Foot for a crane column. The column is a 350 mm square hollow section with 6 mm walls, welded upright on the centre of your part. On the middle of each face a stiffener 15 mm thick reaches 100 mm outward and is welded down too. The foundation is already cast, with four M30 bolts on a 450 mm square about the same centre, and grout is poured under the foot once the column is plumb. With the loaded bridge at its end of travel the column presses down with 80 kN; braking adds up to 14 kN m in either direction. The hall is dry and dusty, and people walk past. 48 a year.

The stiffeners reach 275 mm from the centre, so the plate is 550 mm square. That leaves 50 mm from each bolt's centre to the edges.

Braking pulls on two bolts at a time: 14 / 0.45 = 31 kN if the column's weight is ignored. They stand 50 mm outside the column's face, where the plate bends with 1.6 kN m. At 25 mm thick its section modulus is 57,000 mm³, so the stress is 27 N/mm² even without the stiffeners.

The bolt holes are 30 + 2 × 3 = 36 mm, as cast-in bolts are commonly 3 mm off their place, and these can no longer be moved. A 32 mm hole would let each M30 bolt stand only 1 mm off. Each nut needs an M30 washer, 56 mm across, under it to cover the wide hole. A 60 mm hole in the middle lets trapped air escape into the hollow column as the grout flows in from the edges.

S355 plate is laser-cut with all five holes in one go. The outer edges are broken 0.3 mm, as they lie at foot level.

The part in CadQuery (millimetres):

```python
"""Column base."""

import cadquery as cq

CLEAR = {6: 6.6, 8: 9, 10: 11, 12: 13.5, 16: 17.5, 20: 22, 24: 26, 30: 36}  # ISO 273, medium; anchors have 6 of play, as cast-in bolts stand up to 3 off
EDGE_BREAK = 0.3
COLUMN_BASE, ANCHOR_PITCH, GROUT_HOLE = (550, 550, 25), 450, 60

result = (
    cq.Workplane("XY")
    .box(*COLUMN_BASE)
    .faces("|Z")
    .edges()
    .chamfer(EDGE_BREAK)
    .faces(">Z")
    .workplane(origin=(0, 0, 0))
    .rarray(ANCHOR_PITCH, ANCHOR_PITCH, 2, 2)
    .hole(CLEAR[30])
    .faces(">Z")
    .workplane(origin=(0, 0, 0))
    .hole(GROUT_HOLE)
)
```
